- The sliding carrier of a retractable electron detector, moved 104 mm by hand.
- Datum: the face towards the microscope, on the probe's axis.
- Probe: a tube 18.97 mm outside, bonded in. It slides through a sealed flange on the microscope.
- Guides: two fixed rods, 5.97 mm, 21 mm above and below the axis. Each ends in a collar 10 mm across and 5 mm long, whose near face must stop the carrier 14 mm behind the datum.
- Cover: a round can, 76 mm outside, with an M72 × 1 inside thread 8 mm long that starts 11 mm behind the datum.
- Air pressure pulls the probe in with 29 N. The user must be able to lock it anywhere.
- Moving mass about 0.9 kg; 60 a year.

The carrier is a short bearing, a screw lid and a lock in one round piece. It is turned from 6061, which keeps the moving mass low; both guide holes are reamed.

The front disc is 76 mm across, flush with the can. Bores run 14 mm deep: 19 mm for the probe and two of 6 mm for the rods, with 0.03 mm play. That is short for a slide, but the probe is guided again in the microscope's flange.

Behind the bores a recess 64 mm across and 5 mm deep takes the rod collars, so they stop the carrier at 14 mm and then lie flush with its rear. Pushed in, the carrier takes the can over the fixed rods: the collars then stand up to 104 mm into the can, and whatever it holds must clear them.

The rear carries the M72 × 1 thread, with a 70.4 mm run-out groove so that the can seats on the shoulder. A radial M4 hole, 6 mm behind the front face, breaks into the upper guide hole. A thumb screw there grips the rod against the 29 N.

The model, in build123d:

```python
"""Backscatter head. The face towards the microscope is z = 0; z runs away from the microscope, and y is up on the finished part."""

from math import cos, dist, radians, sin
from build123d import *

UP = (0, 0, 1)
RIGHT = (1, 0, 0)
BACK = (0, 1, 0)
ORIGIN = (0, 0, 0)
HOME = Location()
ADD, CUT = Mode.ADD, Mode.SUBTRACT
SHAFT_D, FINE = 6, 1  # holes for the guide rods; pitch of the fine threads


def facing(way, point=ORIGIN):
    """A place whose z axis points that way; its x axis is level."""
    across = Vector(UP).cross(Vector(way))
    return Plane(point, across if across.length > 1e-6 else RIGHT, way).location


def grid(seat, xs, ys, z=0):
    return [seat * Pos(x, y, z) for x in xs for y in ys]


def heading(azimuth, rise=0):
    return (cos(radians(azimuth)) * cos(radians(rise)), sin(radians(azimuth)) * cos(radians(rise)), sin(radians(rise)))


def about(half, middle=0):
    return (middle - half, middle + half)


BEAM_X, BEAM_Y = -18, 280  # the optical axis
SPECIMEN_Z = 950


def on_beam(z):
    return Pos(BEAM_X, BEAM_Y, z)


SPECIMEN = on_beam(SPECIMEN_Z)
BACKSCATTER_AZIMUTH = 203
BACKSCATTER_WAY = heading(BACKSCATTER_AZIMUTH)
BACKSCATTER = SPECIMEN * facing(BACKSCATTER_WAY, (0, 0, 7))
BACKSCATTER_BODY = (336, 484)
BACKSCATTER_D = 76
BACKSCATTER_RODS = 21
BACKSCATTER_HEAD = BACKSCATTER * Pos(0, 0, BACKSCATTER_BODY[0])
BACKSCATTER_TUBE, CAN_THREAD, CAN_THREAD_Z = (19, 14.05), BACKSCATTER_D - 4, (11, 19)
BACKSCATTER_LOCK = BACKSCATTER_HEAD * facing(BACK, (0, BACKSCATTER_RODS + 3, 6))
STANDING = (Align.CENTER, Align.CENTER, Align.MIN)


def outline(points):
    """A closed sketch through (u, v) or (u, v, corner radius)."""
    corners = [p[:2] for p in points]
    area = sum(a[0] * b[1] - a[1] * b[0] for a, b in zip(corners, corners[1:] + corners[:1]))
    with BuildSketch() as sketch:
        Polygon(*(corners if area > 0 else corners[::-1]), align=None)
        for radius in sorted({p[2] for p in points if len(p) > 2 and p[2]}):
            fillet([v for v in sketch.vertices() if any(p[2:] == (radius,) and dist(p[:2], (v.X, v.Y)) < 1e-4 for p in points)], radius)
    return sketch.sketch


def boss(d, span, *places, mode=ADD):
    """A cylinder at each place, over span along its z."""
    with Locations(*[place * Pos(0, 0, min(span)) for place in places or [HOME]]):
        Cylinder(d / 2, abs(span[1] - span[0]), align=STANDING, mode=mode)


def bore(d, span, *places):
    boss(d, span, *places, mode=CUT)


def revolved(points, mode=ADD, seat=HOME):
    """A closed profile of (radius, z) or (radius, z, corner radius), turned about z."""
    revolve(seat * Plane.XZ.location * outline(points), Axis.Z.located(seat), mode=mode)


def turned(start, *steps, lead=(0, 0), mode=ADD, seat=HOME):
    """A stepped round from z = start: each step is (diameter, to z), or (diameter, end diameter, to z) for a cone; lead chamfers its two ends."""
    points, z = [(0, start)], start
    for step in steps:
        points += [p for p in ((step[0] / 2, z), (step[-2] / 2, step[-1])) if p != points[-1]]
        z = step[-1]
    flare = 1 if mode == CUT else -1
    if lead[0]:
        points[1:2] = [(points[1][0] + flare * lead[0], start), (points[1][0], start + lead[0])]
    if lead[1]:
        points[-1:] = [(points[-1][0], z - lead[1]), (points[-1][0] + flare * lead[1], z)]
    revolved(points + [(0, z)], mode, seat)


def relief(d, pitch=FINE):
    """The diameter of the groove in which an outside thread runs out."""
    return round(d - 1.6 * pitch, 1)


def local(seat, places):
    return [seat.inverse() * place for place in places]


with BuildPart() as part:
    shoulder, end = CAN_THREAD_Z
    turned(0, (BACKSCATTER_D, shoulder), (relief(CAN_THREAD), shoulder + 2), (CAN_THREAD, end), lead=(1.5, 0.7))
    turned(0, (BACKSCATTER_TUBE[0], 14), (CAN_THREAD - 8, end), mode=CUT)
    bore(SHAFT_D, (0, 14), *grid(HOME, [0], about(BACKSCATTER_RODS)))
    bore(4, (-1, 16), *local(BACKSCATTER_HEAD, [BACKSCATTER_LOCK]))

result = part.part
```
